Design the front member of the welded base of a 202 kg bench-top laboratory machine. Heights are from the bench and x from the machine's middle. The deck rests on it at 87.3 mm, held by M5 screws from above at x = ±200 and ±560. Levelling feet on M10 weld nuts stand at x = ±520 and need the lowest 37 mm, and three cross members 50 mm wide are welded to its back at x = 0 and ±590. On its front face, two columns are each held by two M5 screws at x = ±602, 54 and 71 mm up, and a cable in an 8 mm grommet passes from front to back at x = -252. Take 1200 N, half the machine and a person leaning on it, at mid-span as the worst case; 150 a year are needed.

The deck needs a flat seat, but welding pulls a frame out of true. So this is square steel tube, 50 × 50 × 5 mm and 1230 long, sawn to length, welded, and then skimmed by 0.5 mm on top together with the rest of the base.

Between the feet, 1200 N at mid-span gives 1200 × 1040 / 4 = 312 N·m. That is about 28 MPa and 0.5 mm of sag, which the feet and the deck plate can live with.

The 5 mm wall also takes the M5 threads directly: 4.5 mm remain on top after skimming, more than five pitches, so no inserts are needed. With its underside at 37.8 mm, the tube leaves room for the feet. A 12.5 mm hole over each weld nut lets the foot's stud rise inside. The cable's hole goes through both walls. Apart from those over the nuts, holes are drilled after welding, so they sit true to the skimmed face.

The part in CadQuery (millimetres):

```python
"""Front tube."""

import cadquery as cq

PLATE_13 = 12.7
DECK_Z = 100
TUBE, TUBE_WALL, TUBE_R, BASE_HALF, BASE_FRONT = 50, 5, 6, 615, -385
BASE_TOP, SKIM = DECK_Z - PLATE_13, 0.5  # the welded base is milled flat for the deck
BASE_LOW = BASE_TOP + SKIM - TUBE
BASE_Z = BASE_LOW + TUBE / 2
LONG_TUBE_Y = BASE_FRONT + TUBE / 2
FOOT_X = 520
DECK_SCREW_M, DECK_SCREW_XS = 5, (-560, -200, 200, 560)
COLUMN_SCREW_M, COLUMN_SCREW_X, COLUMN_SCREW_ZS = 5, 602, (54, 71)
FLOOR_PORT = (-252, 372)


def bar(size, r):
    """A square bar along the tube, its long edges rounded to r."""
    return (
        cq.Workplane("XY", origin=(0, LONG_TUBE_Y, BASE_Z))
        .box(2 * BASE_HALF, size, size)
        .edges("|X")
        .fillet(r)
    )


tube = bar(TUBE, TUBE_R).cut(bar(TUBE - 2 * TUBE_WALL, TUBE_R - TUBE_WALL))

skim = (
    cq.Workplane("XY", origin=(0, LONG_TUBE_Y, BASE_TOP))
    .rect(2 * BASE_HALF, TUBE)
    .extrude(SKIM)
)

# under each, a weld nut for a foot
foot_holes = (
    cq.Workplane("XY", origin=(0, LONG_TUBE_Y, BASE_LOW))
    .pushPoints([(-FOOT_X, 0), (FOOT_X, 0)])
    .circle(12.5 / 2)
    .extrude(TUBE_WALL)
)

deck_threads = (
    cq.Workplane("XY", origin=(0, LONG_TUBE_Y, BASE_TOP))
    .pushPoints([(x, 0) for x in DECK_SCREW_XS])
    .circle(DECK_SCREW_M / 2)
    .extrude(-TUBE_WALL)
)

column_threads = (
    cq.Workplane("XZ", origin=(0, BASE_FRONT, 0))
    .pushPoints([(s * COLUMN_SCREW_X, z) for s in (-1, 1) for z in COLUMN_SCREW_ZS])
    .circle(COLUMN_SCREW_M / 2)
    .extrude(-TUBE_WALL)
)

# the stop button's lead
lead_hole = (
    cq.Workplane("XZ", origin=(FLOOR_PORT[0], BASE_FRONT, BASE_Z))
    .circle(8 / 2)
    .extrude(-TUBE)
)

result = (
    tube.cut(skim)
    .cut(foot_holes)
    .cut(deck_threads)
    .cut(column_threads)
    .cut(lead_hole)
)
```
